Four identical legs hang a square deck, with a motor and a 355 mm wheel on it, from the mounting plate of a fan module, and they must keep the wheel in line with the fixed inlet above. Measured from the fan's axis and the plate's underside, each leg meets the plate at two 4.1 mm holes 188.5 mm out, 120 and 166 mm along that side, and the deck's outer flange face 177.5 mm out, which runs from 152 to 190 mm down and has its holes 172 mm down at the same places along the side. The hung mass is about 6.5 kg and may see 1 g sideways in handling, the whole module must lift through a 400 mm square hatch, and the air is clean, at 5 to 40 °C; plan for 16,000 a year.

Sideways stiffness matters most, because the wheel runs close to its inlet. The leg is a flat leaf 64 mm wide in 1.5 mm galvanised steel, with a 20 mm foot. The four legs are set a quarter turn apart, so two of them stand edge on to a push along either side of the deck. A leaf is (64/1.5)² = 1,800 times stiffer that way than across its face.

At 1 g, 64 N falls on those two. Each sees 32 x 172 = 5,500 N·mm over a section modulus of 1.5 x 64²/6 = 1,024 mm³, or 5.4 MPa.

The foot folds outward and ends 197.5 mm from the axis, 2.5 mm inside the hatch. The leaf's nearest edge clears the wheel's rim by 32 mm. Two rivets 46 mm apart at each end stop the leg from pivoting.

At 16,000 a year a compound die pays. It pierces and blanks in one stroke, so holes and outline stay in register. The free corners have a 3 mm radius.

The part in build123d (millimetres):

```python
"""Fan leg. Seen from the fan's axis, x = 0 is 143 mm along the side and y = 0 is 177.5 mm out; z = 0 is the plate's underside."""

from build123d import *

PLATE_T = 1.5
LAP = 20  # riveted flanges
BRACKET_CORNER = 3
RIVET_LINE = 11
STEEL_RIVET_HOLE = 4.1
MOTOR_Z = -152
DECK_FLANGE = 38
LEG_W = 64
LEG_RIVETS = (-23, 23)
LEG_RIVET_Z = -20


def folded(points, t, radius=None):
    """The section of a sheet along its middle line."""
    with BuildSketch() as section:
        with BuildLine():
            FilletPolyline(*points, radius=radius or 1.5 * t)
        trace(line_width=t)
    return section.sketch


def bracket(width, height, foot):
    """An angle that hangs from its heel on the x axis, its foot toward y."""
    mid = PLATE_T / 2
    with BuildPart() as angle:
        with BuildSketch(Plane.YZ):
            add(folded([(mid, -height), (mid, -mid), (foot, -mid)], PLATE_T))
        extrude(amount=width / 2, both=True)
        fillet(angle.edges().group_by(Axis.Z)[0].filter_by(Axis.Y) + angle.edges().group_by(Axis.Y)[-1].filter_by(Axis.Z), BRACKET_CORNER)
    return angle.part


def holes(points, d):
    with Locations(*points):
        Hole(d / 2)


def cross_holes(points, d):
    """Holes along y through all."""
    with Locations(*[Location((x, 0, z), (90, 0, 0)) for x, z in points]):
        Hole(d / 2)


with BuildPart() as leg:
    add(bracket(LEG_W, DECK_FLANGE - MOTOR_Z, LAP))
    holes([(x, RIVET_LINE) for x in LEG_RIVETS], STEEL_RIVET_HOLE)
    cross_holes([(x, MOTOR_Z + LEG_RIVET_Z) for x in LEG_RIVETS], STEEL_RIVET_HOLE)

result = leg.part
```
